- Carries the flux and the cage of a small four-pole induction motor. It turns either way, at up to 1500 r/min.
- Shaft: a seat of 16.04 mm diameter and 50 mm length, behind a 19 mm collar. The joint passes 0.89 N m.
- Stator: bore 52 mm, 50 mm long, 24 slots. The air gap is to be 0.3 mm all round.
- Cage: A380, cast straight into this part. The alloy conducts less than pure aluminium, so the bars need a large section. An end ring lies on each face, from 20 to 51 mm across.
- The motor must start from any position and run evenly.
- Yearly need: 6,000, one per motor.

The core serves as magnetic path and as casting mould for the cage. It is stacked from 0.5 mm stampings of M400-50A, which limit eddy currents.

There are 18 pear-shaped openings of about 37 mm² each. They widen outward, so the teeth between them stay 3.4 mm wide and the rest of the room goes to the poorly conducting A380. With 18 bars against 24 stator slots, the teeth can never all line up. The stack is also twisted by 15°, one stator slot, so that each bar spans a full slot pitch and the torque stays even.

The openings are closed by a 0.3 mm bridge at the rim, which keeps the molten metal in. They end at radius 25.4 mm, just under the end rings.

The diameter is 51.4 mm for the 0.3 mm gap. The sheets are stamped with stock on the rim, which is then cut true. The 16 mm bore is 0.04 mm tight on the shaft and holds 0.89 N m / 8 mm = 111 N.

The part in CadQuery (millimetres):

```python
"""Rotor core."""

from math import cos, pi, sin
import cadquery as cq

CORE_L = 50
STATOR_BORE = 52
AIR_GAP = 0.3
BARS, BAR_IN, BAR_OUT, ROTOR_TOOTH_W, SKEW = 18, 14.5, 23.1, 3.4, 15
ROTOR_D = STATOR_BORE - 2 * AIR_GAP
CORE_SEAT_D = 16


def skewed_bar():
    """A pear-shaped bar between teeth of even width."""
    half = pi / BARS
    low, high = [centre * sin(half) - ROTOR_TOOTH_W / 2 for centre in (BAR_IN, BAR_OUT)]
    foot, head = [(centre - r * sin(half), r * cos(half)) for centre, r in ((BAR_IN, low), (BAR_OUT, high))]
    return (
        cq.Workplane("XY")
        .moveTo(*foot)
        .lineTo(*head)
        .threePointArc((BAR_OUT + high, 0), (head[0], -head[1]))
        .lineTo(foot[0], -foot[1])
        .threePointArc((BAR_IN - low, 0), foot)
        .close()
        .twistExtrude(CORE_L, SKEW)
    )


stock = 0

# The rim is cut true to the journals, and the rotor is balanced, with cage and shaft in it; here the core by itself
core = (
    cq.Workplane("XY")
    .circle(ROTOR_D / 2 + stock)
    .circle(CORE_SEAT_D / 2)
    .extrude(CORE_L)
)
bar = skewed_bar()
for i in range(BARS):
    core = core.cut(bar.rotate((0, 0, 0), (0, 0, 1), i * 360 / BARS))

result = core
```
